A seal is needed between the terminal box of an oil pump and its screwed cover. Measure from the middle of the box's mouth, x right and y back. The mouth is 81.1 x 76.1 mm outside. Its side and rear walls are 2 mm thick; at the front, the top edge of a separate panel reaches 3 mm inwards, and 5 mm at its two ends. Four screw posts, 9.7 mm square, end level with the walls at (±35, -28) and (±35, 32.5). Round each screw the cover has a collar, 6 mm across, that lands on the post and holds the cover 1 mm above the mouth. The screws are light, and the cover is opened when the machine is wired on site, so the seal must press gently and recover. Coolant splashes from outside and the joint has to meet IP54, at 5 to 40 °C. We use 3,000 a year.

A soft seal has to fill a fixed 1 mm gap without bending the cover. Closed-cell NBR foam does this: it yields to light screws, soaks up no coolant and springs back after the cover has been opened. At 1.5 mm thick it is squeezed by a third.

It is a flat ring, so a steel-rule die cuts it from sheet in one stroke. The outline follows the mouth. The front and rear bands are 6 mm wide, enough to cover the panel's top edge, even the 5 mm at its ends, and so the joint behind it. The side bands are 12 mm wide, because they also cover the posts.

Four 6.4 mm holes let the cover's 6 mm collars through to the posts, so the screws' load does not pass through the foam. About 2.3 mm of foam remains between each hole and the outer edge, and 3.3 mm towards the opening.

CAD program (CadQuery, mm):

```python
"""Top gasket."""

from math import radians, tan
import cadquery as cq

DRAFT = 0.5
PLINTH_H, LEDGE = 24, 1.3
BOX_W = 85
BOX_D = 80
BOX_H = 99
POSTS = [(x, y) for x in (-35, 35) for y in (-28, 32.5)]
FOAM_T = 1.5
COLLAR_D = 6


def lean(height, angle=DRAFT):
    return abs(height) * tan(radians(angle))


MOUTH_W, MOUTH_D = (size - 2 * LEDGE - 2 * lean(BOX_H - PLINTH_H) for size in (BOX_W, BOX_D))
TOP_GASKET = (MOUTH_W, MOUTH_D, 1.5), (MOUTH_W - 24, MOUTH_D - 12, 3), COLLAR_D + 0.4, POSTS


def block(w, d, r, height):
    return (
        cq.Workplane("XY")
        .box(w, d, height, centered=(True, True, False))
        .edges("|Z")
        .fillet(r)
    )


def flat_seal(thickness, outline, opening, hole, places):
    holes = cq.Workplane("XY").pushPoints(places).circle(hole / 2).extrude(thickness)
    return block(*outline, thickness).cut(block(*opening, thickness)).cut(holes)


result = flat_seal(FOAM_T, *TOP_GASKET)
```
